Please design the cover that closes the front of a vacuum pump's oil case, leads gas to the pump stack and shows the oil level. 1,000 a year; rooms 10 to 40 °C; up to 0.1 bar inside.

Sizes in mm from the case axis (x right, y up) and sealing face (z forward):

- Case: 118 drum, 109 room, M5 threads on an 85 square, flat gasket.
- Stack, 0.3 behind: ports 8 at (−19, 20) and 3 at (8.6, 25.9), O-rings 2.5 thick.
- Inlet fitting: M12 × 1, upright, seat (−19, 68.5, 11.3). Below it an 8 float ball rests at y 26, rises 23 and must not block the port.
- Air valve: M10 × 1, leaning 18.5° right, seat 57 from the axis, z 10.5; 4 mm spring below.
- Oil glass: 27.6 × 4 at (39.5, 0).
- Drain plug: M10 × 1 at (0, −48).
- Two labels, 50 × 12 above 50 × 26, each on two 2 mm studs, 4 long and 44 apart.
- Foot rails: they run under the cover on both sides, 33.5 to 55.5 from the middle, tops at y −52.

Neck, bosses and pockets all grow from one plate, so the cover is gravity die cast in A356. Only the seats, bores and sealing face need milling, and 1,000 a year can carry a simple die.

- **Inlet:** the front face stands 20 mm high, which leaves 3.2 mm of metal in front of the 11 mm float bore, or 2 mm under the sunken flow arrow. The 8 mm port cuts a slot 5.3 mm wide in the floor of that bore. The ball rests across the slot and cannot shut it.
- **Port seals:** the seats are 1.65 mm deep. With the 0.3 mm gap, each O-ring is squeezed from 2.5 to 1.95 mm, or 22%. The cover never touches the stack, so the gasket takes the full screw load.
- **Pockets:** the main pocket leaves a 7 mm front wall, enough for stud holes 4.5 mm deep. A 5 mm recess joins it to the glass. Both stay within 51 mm of the axis, so the gasket's land outside the 109 mm room is whole.
- **Foot rails:** the lower edge stays as cast, so it ends at y −51, 1 mm above the rails. At y −52 it would lie right on them, and a casting 0.5 mm over size would foul them. Here such a casting, dropped 0.25 mm by the play in its screw holes, still clears them by 0.25 mm.
- **Labels:** the flat of the front face ends at y −17.4. With the stud holes at y 16.5 and −2.8, the lower label reaches down to y −15.8, and its left corner stays 0.4 mm inside the rounded corner of the face. Holes 2.5 mm lower would let the label hang 0.9 mm over the rounded edge.

The part in CadQuery (millimetres):

```python
"""Front cover."""

from math import cos, hypot, radians, sin, sqrt, tan
import cadquery as cq


def polar(r, angle, x=0):
    return (x + r * cos(radians(angle)), r * sin(radians(angle)))


def corners(width, height):
    return [(i * width / 2, j * height / 2) for i, j in ((1, 1), (-1, 1), (-1, -1), (1, -1))]


DRUM_R, SQUARE, LUG_R, FOOT_R, BLEND_R = 59, 104, 9.5, 4, 8
RAIL_GAP = 1  # the lower edge stays as cast and must clear the foot rails
COVER_SCREWS = corners(85, 85)
CLEAR = {3: 3.4, 4: 4.5, 5: 5.5, 8: 9}
SPOT_D, SPOT_DEPTH = 10, 1
COVER_T, FACE_H, FACE_W, FACE_DRAFT = 8, 20, 62, 3
GLASS_X, GLASS_BOSS_R, GLASS_BORE, WINDOW_D, GLASS_T = 39.5, 18.8, 28, 21, 4
CLIP_T, CLIP_GROOVE_D, CLIP_GROOVE_W, CLIP_LAND = 1.2, 29.4, 1.3, 2  # DIN 472, bore 28
GLASS_TOP = FACE_H - CLIP_LAND - CLIP_T
GLASS_FLOOR = GLASS_TOP - GLASS_T - 2
INLET_X, INLET_H, NECK_D, NECK_TOP = -19, 11.3, 17, 68.5
INLET_BORE, KF_THREAD, NECK_SEAT, NECK_THREAD, NECK_DEPTH = 8, 12, 15, 16.5, 45.5
RING_SEAT = 1.15
PORT_SEAT = 1.65
BALLAST_TILT, BALLAST_H, BALLAST_SEAT, BALLAST_DEPTH = 18.5, 10.5, 57, 16
DRAIN_Z, DRAIN_H, DRAIN_SEAT = -48, 10, 13
ARROW = [(0, 8), (-1, 7.5), (-4.3, -1.8), (-2.3, -1.8), (-2.3, -7.5), (2.3, -7.5), (2.3, -1.8), (4.3, -1.8), (1, 7.5)]
ARROW_Z, ARROW_DEPTH = 35.5, 1.2
LABEL_X = -4
RIVET_PITCH = 44
RIVET_D = 2
RIVET_DEPTH = 4.5
LABELS = {"upper": (16.5, 12), "lower": (-2.8, 26)}  # height of the middle, and size; the lower one just stays on the flat
RIVETS = [(LABEL_X + side * RIVET_PITCH / 2, z) for z, _ in LABELS.values() for side in (-1, 1)]
PORT_D = 10
OFFSET = 4
INLET_R = 30.5
INLET_ANGLE = 139
CHANNEL_R = 26.25
AIR_ANGLE = 80
AIR_D = 3
CHECK_BORE = 4.3
CHECK_DEPTH = BALLAST_DEPTH + 5


def holes(places, d, z, depth, plane="XY"):
    """Cylinders that go down from z, to be cut away."""
    return cq.Workplane(plane).workplane(offset=z).pushPoints(places).circle(d / 2).extrude(-depth)


def drum_outline():
    half = SQUARE / 2
    scale = DRUM_R / (DRUM_R + BLEND_R)
    sides = []  # each flat side, where the blend meets it, and where the blend meets the drum
    for flat in (half, half, half, half - RAIL_GAP):  # right, top, left, bottom
        blend = sqrt((DRUM_R + BLEND_R) ** 2 - (flat + BLEND_R) ** 2)
        sides.append((flat, blend, (flat + BLEND_R) * scale, blend * scale))
    _, _, u, v = sides[0]
    outline = cq.Workplane("XY").moveTo(u, -v)
    for quarter, r in enumerate((LUG_R, LUG_R, FOOT_R, FOOT_R)):
        flat, blend, u, v = sides[quarter]
        next_flat, next_blend, next_u, next_v = sides[(quarter + 1) % 4]

        def at(x, y):
            for _ in range(quarter):
                x, y = -y, x
            return (x, y)

        outline = (
            outline.threePointArc(at(DRUM_R, 0), at(u, v))
            .tangentArcPoint(at(flat, blend), relative=False)
            .lineTo(*at(flat, next_flat - r))
            .tangentArcPoint(at(flat - r, next_flat), relative=False)
            .lineTo(*at(next_blend, next_flat))
            .tangentArcPoint(at(next_v, next_u), relative=False)
        )
    return outline.close()


def edges_at(part, z):
    return part.edges().filter(lambda e: abs(e.BoundingBox().zmin - z) + abs(e.BoundingBox().zmax - z) < 0.01)


NECK = cq.Plane((INLET_X, NECK_TOP, INLET_H), (1, 0, 0), (0, 1, 0))
BALLAST = cq.Plane(
    (*polar(BALLAST_SEAT, 90 - BALLAST_TILT), BALLAST_H),
    (*polar(1, -BALLAST_TILT), 0),
    (*polar(1, 90 - BALLAST_TILT), 0),
)
INLET_PORT, AIR_PORT = polar(INLET_R, INLET_ANGLE, OFFSET), polar(CHANNEL_R, AIR_ANGLE, OFFSET)
AIR_DEPTH = BALLAST_SEAT - hypot(*AIR_PORT) + 2
COVER_PORTS = [(INLET_PORT, INLET_BORE, INLET_H + 5, 14), (AIR_PORT, AIR_D, BALLAST_H, 9)]  # place, bore, depth, O-ring seat
CENTRE = [(0, 0)]


def raised_face():
    """The raised face with the sight-glass boss, blended into the flange and bounded by the drum."""
    lean = tan(radians(FACE_DRAFT))
    r = 4
    side, bottom, top = FACE_W / 2, -GLASS_BOSS_R, SQUARE - GLASS_BOSS_R
    dx = GLASS_X - side - r
    dy = sqrt((GLASS_BOSS_R + r) ** 2 - dx**2)
    scale = GLASS_BOSS_R / (GLASS_BOSS_R + r)
    face = (
        cq.Workplane("XY")
        .workplane(offset=COVER_T)
        .moveTo(-side + r, bottom)
        .lineTo(GLASS_X, bottom)
        .threePointArc((GLASS_X + GLASS_BOSS_R, 0), (GLASS_X - dx * scale, dy * scale))
        .tangentArcPoint((side, dy), relative=False)
        .lineTo(side, top - r)
        .tangentArcPoint((side - r, top), relative=False)
        .lineTo(-side + r, top)
        .tangentArcPoint((-side, top - r), relative=False)
        .lineTo(-side, bottom + r)
        .tangentArcPoint((-side + r, bottom), relative=False)
        .close()
        .extrude(FACE_H - COVER_T, taper=FACE_DRAFT)
    )
    face = face.union(holes(CENTRE, 4 * DRUM_R, COVER_T, 2))
    face = edges_at(face, COVER_T).filter(lambda e: e.Length() < 4 * DRUM_R).fillet(3)
    face = edges_at(face, FACE_H).fillet(0.8)
    drum = (
        cq.Workplane(obj=cq.Solid.makeCone(DRUM_R, DRUM_R - FACE_H * lean, FACE_H))
        .edges(">Z")
        .fillet(1.5)
        .rotate((0, 0, 0), (0, 0, 1), 180)
    )
    return face.intersect(drum)


def flow_arrow():
    rim = cq.Wire.makePolygon([cq.Vector(x, y, FACE_H) for x, y in ARROW], close=True)
    floor = rim.offset2D(-ARROW_DEPTH * tan(radians(5)), "intersection")[0]
    return cq.Solid.makeLoft([rim, floor.moved(cq.Location((0, 0, -ARROW_DEPTH)))], True)


def cover_casting():
    cover = drum_outline().extrude(COVER_T, taper=2)
    cover = edges_at(cover, COVER_T).fillet(2)
    cover = cover.union(raised_face())

    # inlet neck
    neck_r, neck_l = NECK_D / 2 - 0.2, 20
    neck = cq.Solid.makeCone(
        neck_r + neck_l * tan(radians(1)),
        neck_r,
        neck_l,
        cq.Vector(INLET_X, NECK_TOP - neck_l, INLET_H),
        cq.Vector(0, 1, 0),
    )
    cover = cover.union(cq.Workplane(obj=neck).rotate((INLET_X, 0, INLET_H), (INLET_X, 1, INLET_H), 270))
    # the edges where the neck runs into the cover
    cover = (
        cover.faces(cq.selectors.NearestToPointSelector((INLET_X, NECK_TOP - 7, INLET_H)))
        .edges()
        .filter(lambda e: e.BoundingBox().ymax < NECK_TOP - 1)
        .fillet(1)
    )

    drain = cq.Solid.makeCone(8.5, 8, DRAIN_H - COVER_T, cq.Vector(0, DRAIN_Z, COVER_T))
    cover = cover.union(cq.Workplane(obj=drain))

    # flow arrows
    arrow = flow_arrow()
    for place in (cq.Location((0, ARROW_Z, 0)), cq.Location((INLET_X, ARROW_Z, 0), (0, 0, 1), 180)):
        cover = cover.cut(cq.Workplane(obj=arrow.moved(place)))

    # oil pocket behind the face
    pocket = (
        cq.Workplane("XY", origin=(-2.5, 0, 0))
        .rect(46 - 2 * 6, 24 - 2 * 6)
        .offset2D(6)
        .extrude(FACE_H - 7, taper=FACE_DRAFT)
    )
    cover = cover.cut(pocket)
    cover = edges_at(cover, FACE_H - 7).fillet(1.5)
    slot = cq.Workplane("XY", origin=(GLASS_X - 12, 0, 0)).slot2D(24 + 23, 23).extrude(5, taper=FACE_DRAFT)
    return cover.cut(slot)


glass = [(GLASS_X, 0)]
cover = (
    cover_casting()
    .cut(holes(COVER_SCREWS, CLEAR[5], COVER_T, COVER_T))
    .cut(holes(COVER_SCREWS, SPOT_D, COVER_T, SPOT_DEPTH))
    .cut(holes(glass, WINDOW_D, FACE_H, FACE_H))
    .cut(holes(glass, GLASS_BORE, FACE_H, FACE_H - GLASS_FLOOR))
    .cut(holes(glass, CLIP_GROOVE_D, FACE_H - CLIP_LAND, CLIP_GROOVE_W))
    .cut(holes([(0, DRAIN_Z)], PORT_D, DRAIN_H, DRAIN_H))
    .cut(holes([(0, DRAIN_Z)], DRAIN_SEAT, DRAIN_H, RING_SEAT))
    .cut(holes(RIVETS, RIVET_D, FACE_H, RIVET_DEPTH))
)
for d, depth in ((NECK_SEAT, RING_SEAT), (KF_THREAD, NECK_THREAD), (KF_THREAD - 1, NECK_DEPTH)):
    cover = cover.cut(holes(CENTRE, d, 0, depth, NECK))
cover = cover.cut(holes(CENTRE, 20, 5, 5, BALLAST))
for d, depth in ((PORT_D, BALLAST_DEPTH - 3), (PORT_D - 1, BALLAST_DEPTH), (CHECK_BORE, CHECK_DEPTH), (AIR_D, AIR_DEPTH)):
    cover = cover.cut(holes(CENTRE, d, 0, depth, BALLAST))
for port, d, height, seat in COVER_PORTS:
    cover = cover.cut(holes([port], d, height, height))
    cover = cover.cut(holes([port], seat, PORT_SEAT, PORT_SEAT))

result = cover
```
